We need the moving half of the end stop for a robot's base axis, 200 a year. It sits on a turning hub; measure from the hub's axis and from the floor of its slot. The slot runs radially, is 14.06 mm wide, and supports the piece between radii 28 and 40 mm. An M5 thread, 10 mm deep, lies in its floor at radius 35. The turret's floor passes 23 mm above, and a fixed wall stands at radius 68. Two polyurethane buffers, 20 mm across and 15 high with M6 x 6 studs, point sideways, one each way. Their centres lie at radius 51 and 11 mm up, and their end faces must stand 22 mm from the slot's centre plane, where a fixed wedge meets them squarely. A crash puts 5.5 kN on one buffer. It runs dry and enclosed.

With 15 mm buffers ending 22 mm from the centre plane, the body between them is 14 mm thick, which also fits the slot with 0.06 mm of play. It is a plain block 33 mm long, from radius 28 to 61, so the whole foot of each buffer is backed. At 22 mm high it passes 1 mm under the turret's floor.

The crash load acts 11 mm outside the slot. That bends the block with 60 N m, or 84 MPa across 14 x 22 mm. The slot's mouth is harder pressed: over 12 mm of grip the edge pressure comes to about 200 MPa, too near the yield of 6061, so I take 7075.

It is milled from flat bar in two set-ups. One M6 thread goes right through and takes both studs. The M5 screw's head is sunk 5.5 mm, clear of the turret.

The part in CadQuery (millimetres):

```python
"""Stop dog. Lies in the hub's slot, with a buffer on each side. 180 deg/s with 3 kg at full reach is 13 J; with the drive's 60 N m
behind it, a buffer gives about 8 mm at 5.5 kN."""

import cadquery as cq

CLEAR = {2.5: 2.9, 3: 3.4, 4: 4.5, 5: 5.5, 6: 6.6}
CBORE = {2.5: 4.9, 3: 6.5, 4: 8, 5: 10, 6: 11}
BASE_BUFFER = (20, 15, 6, 6)
DOG_T = 14
DOG_H = 22
DOG_R = (28, 61)
DOG_SCREW_R = 35
DOG_BUFFER_R = 51

result = (
    cq.Workplane("XY", origin=(-DOG_R[1], 0, 0))
    .box(DOG_R[1] - DOG_R[0], DOG_T, DOG_H, centered=(False, True, False))
    .faces(">Z")
    .workplane(origin=(-DOG_SCREW_R, 0, DOG_H))
    .cboreHole(CLEAR[5], CBORE[5], 5.5)
    # A thread at its major diameter
    .faces("<Y")
    .workplane(origin=(-DOG_BUFFER_R, 0, DOG_H / 2))
    .hole(BASE_BUFFER[2])
)
```
